A live terminal plate at 20 V and a dead steel end plate, 118 mm square with 13 mm corners, are clamped together with 14.4 kN and need at least 0.5 mm of insulation between them. Taking the end plate's centre as datum, y up, the terminal is 117 mm wide and runs from y = −55.5 to 58.5, apart from a cable tab on top; tubes of 10 mm pass through both at (±46, ±46), (0, ±46) and (±46, 0), and O-rings of 11 × 2.5 mm at (−20.5, 44), (20.5, 44) and (20.5, −44) sit in end-plate seats 16.5 mm wide and 1.2 mm deep and must be squeezed by about 20% against the terminal. The place is damp, at 5 to 60 °C, and 1,000 are wanted a year.

Two demands set the thickness. Insulation asks for 0.5 mm or more, and the O-rings ask for 2.0 mm of total depth, which is 20% less than their 2.5 mm cord. With 1.2 mm in the seat, the sheet must be 0.8 mm.

Silicone keeps its insulation in the damp. Clamped over so wide an area it can't bulge sideways, so it hardly thins and the O-ring squeeze holds.

The outline copies the end plate, 118 mm square with 13 mm corners. That puts 0.5 mm of sheet beyond the terminal's body at the sides and top and 3.5 mm below, which lengthens the path round the edge. Holes of 10.4 mm clear the tubes, and 16.5 mm holes continue the O-ring seats.

A flat sheet of one thickness suits a steel-rule die, which is cheap at this volume. Its narrowest web, between a port hole and the nearest edge, is 6.75 mm, so the soft sheet doesn't tear in handling.

CAD program (build123d, mm):

```python
"""Rear insulator."""

from build123d import *

PLATE, PLATE_R = 118, 13
INSULATOR_T = 0.8  # insulates, and with the 1.2 deep seats sets the O-rings' squeeze; too wide to give under the clamp
BOLT_PITCH = 46
SLEEVE_HOLE = 10.4
PORT_X, PORT_Y = 20.5, 44
OXYGEN, HYDROGEN = (-PORT_X, PORT_Y), (PORT_X, PORT_Y)
WATER = (PORT_X, -PORT_Y)  # diagonally across from the oxygen outlet
PORTS = [OXYGEN, HYDROGEN, WATER]
MANIFOLD_L, MANIFOLD_W = 14, 5
ORING_SEAT = 16.5
PEG_HOLE = 4
BOLTS = [(i * BOLT_PITCH, j * BOLT_PITCH) for i, j in ((-1, 1), (0, 1), (1, 1), (1, 0), (1, -1), (0, -1), (-1, -1), (-1, 0))]


def layer_outline(side, radius, peg_hole=None):
    """The outline with the holes for the tubes; a peg hole and slots at the ports come only with peg_hole, which this sheet leaves out."""
    with BuildSketch() as outline:
        RectangleRounded(side, side, radius)
        with Locations(*BOLTS):
            Circle(SLEEVE_HOLE / 2, mode=Mode.SUBTRACT)
        if peg_hole:
            with Locations(peg_hole):
                Circle(PEG_HOLE / 2, mode=Mode.SUBTRACT)
            with Locations(*PORTS):
                SlotOverall(MANIFOLD_L, MANIFOLD_W, mode=Mode.SUBTRACT)
    return outline.sketch


def make_front_insulator():
    with BuildPart() as sheet:
        extrude(layer_outline(PLATE, PLATE_R), INSULATOR_T)
    return sheet.part


blind = make_front_insulator()
bore = ORING_SEAT

with BuildPart() as layer:
    add(blind)
    with Locations(*PORTS):
        Hole(bore / 2)

result = layer.part
```
